Two ball bearings, 26 mm outside, sit flush in a block and must be kept from sliding out forward. The block has four M3 threads, 8 mm deep, at ±10 mm across and ±14 mm in height from the bearings' axis. A lock nut, 16 mm across its flats, turns with the shaft right in front of the bearings. The block stands on a plate 25 mm below the axis. At worst the shaft pushes forward with 1,400 N. It works dry, inside an underwater glider's hull, and 20 are made a year.

A flat plate with five holes does this job, and laser cutting gives it whole, with nothing to finish.

The centre hole has to lie between two circles. The nut is 18.5 mm over its corners and must turn freely; the bearing's outer ring is 26 mm and must be caught. At 22 mm the nut has 1.75 mm all round, and the cover overlaps the ring by 2 mm.

Each screw takes 350 N, about 5.2 mm from where the ring presses. Spread over some 20 mm of width, 2 mm plate sees roughly 1,820/13.3 = 137 MPa, which 6061-T6 bears. The outline is 32 × 38 mm with 4 mm corners. It leaves at least 5 mm from a hole's centre to the edge, and 6 mm to the plate below. M3 × 8 screws then enter the block by 6 mm.

The model, in build123d:

```python
"""Bearing cover."""

from build123d import *

def grid(across, high, about=(0, 0)):
    return [(about[0] + u * across / 2, about[1] + v * high / 2) for u in (-1, 1) for v in (-1, 1)]


CLEAR = {3: 3.4, 4: 4.5, 5: 5.5, 6: 6.6, 8: 9}
SCREW_CLEARANCE = 22
BEARING_COVER_T = 2
BEARING_COVER_SCREWS = grid(20, 28)

with BuildPart() as cover:
    with BuildSketch():
        RectangleRounded(32, 38, 4)
    extrude(amount=BEARING_COVER_T)
    Hole(SCREW_CLEARANCE / 2)
    with Locations(*BEARING_COVER_SCREWS):
        Hole(CLEAR[3] / 2)

result = cover.part
```
